- The core of a hand winch drum: it joins two ratchet wheels and takes the rope.
- Datum: drum axis and mid-plane. It turns on a fixed 12 mm tube, inside a fork with a 36 mm gap.
- Each wheel is 4 mm thick, with a 21 mm square hole. One corner is cut by a fifth flat, 10.5 mm from the axis, its normal 30 degrees from +x toward +y.
- Rope: 4.8 mm, five turns side by side, three layers rising 4 mm each. The outermost rope must stay inside a 30.5 mm radius.
- The rope ends in a steel button, 8 mm across and 8 mm long. Turns ride over it. The rope must leave on the -x side, heading toward -y.
- Torque: 120 N m, shared by the wheels. Three turns always stay on.
- Outdoors; 50,000 a year.

Barrel, squares and bore in one piece suit cold forging at this volume, so I use C10C, which also lets the ends be staked.

- The barrel is 25 mm long, for five turns of rope, and 33 mm across. The third layer then ends at 29.3 mm.
- Each end carries a keyed square, 20.8 mm across flats and 4 mm long. Its cut corner lets the wheels on one way only, which lines up their teeth and fixes the rope's direction. The ends are upset into 1 mm rims that hold the wheels. Overall length is 35 mm, 0.5 mm clear of the fork each side.
- The bore is 12.5 mm.
- The rope passes through a 5.2 mm hole, 11.2 mm off the axis, from an 8.2 mm counterbore. The button's edge lies 0.6 mm below the barrel's surface, so the turns above lie flat. The wall beside the bore is only 0.85 mm there, but the three remaining turns take most of the rope's pull.

CAD program (CadQuery, mm):

```python
"""Drum core."""

import math

import cadquery as cq

PIVOT_HOLE = 12.5
WHEEL_T = 4
CORE_D, CORE_W = 33, 25
SQUARE, SQUARE_PLAY, SQUARE_ROUND, RIM = 21, 0.2, 3, 1  # the wheels sit on squares whose rims are staked over
KEY_ANGLE = 30  # a fifth flat cuts one corner askew, so that core and wheels go together one way only
ROPE_HOLE, ROPE_HOLE_AT, SEAT_D, SEAT_FLOOR = 5.2, 11.2, 8.2, -3.5  # the seat sinks the rope's stop button below the barrel
SEAT_LIP = 15, 4  # a second plunge takes the feather edge off its mouth


def keyed_square(flats, radius):
    """Its cut corner sets the teeth of both wheels in line, and the rope hole the way the rope winds."""
    key = math.radians(KEY_ANGLE)
    return (
        cq.Sketch()
        .rect(flats, flats)
        .push([(flats * math.cos(key), flats * math.sin(key))])
        .rect(flats, flats, angle=KEY_ANGLE, mode="s")
        .reset()
        .vertices()
        .fillet(radius)
    )


seat = cq.Workplane("XY", origin=(0, 0, CORE_W / 2)).placeSketch(
    keyed_square(SQUARE - SQUARE_PLAY, SQUARE_ROUND)
).extrude(WHEEL_T)
rim = cq.Workplane("XY", origin=(0, 0, CORE_W / 2 + WHEEL_T)).placeSketch(
    keyed_square(SQUARE + 2 * RIM, SQUARE_ROUND + RIM)
).extrude(RIM)

core = (
    seat.union(rim)
    .mirror("XY", union=True)
    .union(cq.Workplane("XY").cylinder(CORE_W, CORE_D / 2))
    .cut(cq.Workplane("XY").circle(PIVOT_HOLE / 2).extrude(CORE_W, both=True))
)

rope_seat = (
    cq.Workplane("XZ", origin=(-ROPE_HOLE_AT, SEAT_FLOOR, 0))
    .circle(SEAT_D / 2)
    .extrude(-CORE_D)
)
rope_hole = (
    cq.Workplane("XZ", origin=(-ROPE_HOLE_AT, 0, 0))
    .circle(ROPE_HOLE / 2)
    .extrude(CORE_D, both=True)
)
seat_lip = (
    cq.Workplane("XZ", origin=(-SEAT_LIP[0], SEAT_LIP[1], 0))
    .circle(SEAT_D / 2)
    .extrude(-CORE_D)
)

result = core.cut(rope_seat).cut(rope_hole).cut(seat_lip)
```
